This plunger pushes a wet part gently off a gripper's fingers, and 300 a year are needed. It slides in a tube, with the tube's inner shoulder as datum: below it a 2.5 mm bore runs 6 mm to the open end, above it a 3.3 mm bore runs 23 mm to a fixed stop, and a spring (3 mm outside, 2.5 mm inside) pushes down from that stop, working at 15.5 mm long when the plunger is out. The tip must stand 16.5 mm below the datum when out and be able to retreat 8 mm, against 0.6 to 1.3 N, in coolant; a knock of 100 N may strike the tip from the side.

I turn it in one piece from annealed stainless 420, then have it hardened and tempered to 45 to 50 HRC. The 2.45 mm shaft has 0.05 mm of play in its bore. A 3.1 mm collar stops it on the shoulder, and the collar's 7.5 mm length helps guide it and carries the spring. A 2.1 mm tail runs inside the spring to keep it straight. It ends 8 mm short of the fixed stop, so it ends the stroke before the spring is crushed.

The knock sets the hardness. With 10.5 mm standing out, the shaft sees 100 x 10.5 / 1.44 = 727 MPa. Made from bar tempered to about 600 at yield, it could take a slight bend, though it should not break, and with 0.05 mm of play a bent shaft can jam in its bore. A 2.7 mm shaft would stay elastic, but it would need a wider lower bore, and inside the 3.3 mm bore it would leave the collar a step of only 0.2 mm to stop on. I keep the thinner shaft and harden it: from 45 HRC the steel yields above 1000 MPa, and 1000 / 727 leaves a margin of about 1.4. A harder knock can still bend it, so I treat the plunger as replaceable.

The model, in build123d:

```python
"""Plunger."""

from build123d import *

LEAD = 0.3  # chamfer at the tip and at the tail's end
PIN_L = 33
PLUNGER_BORE = 2.5
PLUNGER_OUT = 10.5
PIN_ROOM_DEPTH = 27
RETAINER_L = 4
PLUNGER_PLAY, PLUNGER_COLLAR_D, PLUNGER_COLLAR_L, PLUNGER_TAIL_D, PLUNGER_STROKE = 0.05, 3.1, 7.5, 2.1, 8
PIN_SPRING_L = PIN_ROOM_DEPTH - PLUNGER_COLLAR_L - RETAINER_L


def outline(points, plane=Plane.XZ):
    with BuildSketch(plane) as sketch:
        Polygon(*points, align=None)
    return sketch.sketch


def turned(profile):
    """The half section of a round piece from (diameter, z) pairs."""
    return outline([(d / 2, z) for d, z in profile])


def solid_of(profile):
    """A profile closed along the axis."""
    return turned([(0, profile[0][1]), *profile, (0, profile[-1][1])])


def plunger_profile():
    """z = 0 is the collar's lower face."""
    d, tip = PLUNGER_BORE - PLUNGER_PLAY, PIN_ROOM_DEPTH - PIN_L - PLUNGER_OUT
    end = PLUNGER_COLLAR_L + PIN_SPRING_L - PLUNGER_STROKE
    return [(d - 2 * LEAD, tip), (d, tip + LEAD), (d, 0), (PLUNGER_COLLAR_D, 0), (PLUNGER_COLLAR_D, PLUNGER_COLLAR_L),
            (PLUNGER_TAIL_D, PLUNGER_COLLAR_L), (PLUNGER_TAIL_D, end - LEAD), (PLUNGER_TAIL_D - 2 * LEAD, end)]


with BuildPart() as plunger:
    revolve(solid_of(plunger_profile()))

result = plunger.part
```
